One screw keeps the service lid of a honey centrifuge shut, so that only someone with a key can open it. This part gives the screw its thread. It is joined for good to the outside of a steel band round the drum, whose top edge is 9 mm below the drum's top. Between the two, the drum's rolled rim sticks out 4.2 mm beyond the band's face and reaches 7.5 mm down from the top. The lid, 8 mm thick, lies on the drum's top and ends 24 mm out from the band; the M6 x 16 screw stands 12.2 mm out. Allow for a hard upward pull of 400 N. It gets wet daily, and 120 are made a year.

A small solid block suits a thread and a weld better than folded sheet. Its side view, 22 x 22 mm, is laser cut from 12 mm stainless 304 plate, so the one awkward feature, a notch for the rolled rim, costs nothing extra. The notch is 6 mm wide and 10 mm high. It clears the rim by 1.8 mm and leaves 12 mm of the block's height against the band.

The top is level with the drum's top, so the lid is supported under the screw and isn't bent when it is tightened. The M6 thread runs right through, which lets water drain, and the screw engages it for 8 mm. At 22 mm out the block stays hidden under the lid's edge.

A pull of 400 N at 12.2 mm makes 4.9 N m at the band. Over the 12 x 12 mm contact that is about 17 MPa.

CAD program (OpenSCAD, mm):

```openscad
// Lid block, drawn on its side: y points up and x away from the band. The origin is on the band's face, level with the drum's top.

$fn = 96;

DRUM_R = 500;
WALL = 0.8;
BAND_T = 3;
BAND_R = DRUM_R + WALL + BAND_T;
GUARD_R = 516;
BLOCK_L = 22;           // length out from the band
BLOCK_H = 22;           // height
BLOCK_T = 12;           // thickness
BLOCK_NOTCH = [6, 10];  // width and height of the notch for the rim

notch_l = BLOCK_NOTCH[0];
notch_h = BLOCK_NOTCH[1];

eps = 0.01;

module block() {
    linear_extrude(height = BLOCK_T, center = true)
        polygon([
            [notch_l, 0],
            [BLOCK_L, 0],
            [BLOCK_L, -BLOCK_H],
            [0, -BLOCK_H],
            [0, -notch_h],
            [notch_l, -notch_h],
        ]);
}

module bore() {
    translate([GUARD_R - BAND_R, eps, 0])
        rotate([90, 0, 0])
            cylinder(h = BLOCK_H + 2 * eps, d = 6);
}

difference() {
    block();
    bore();
}
```
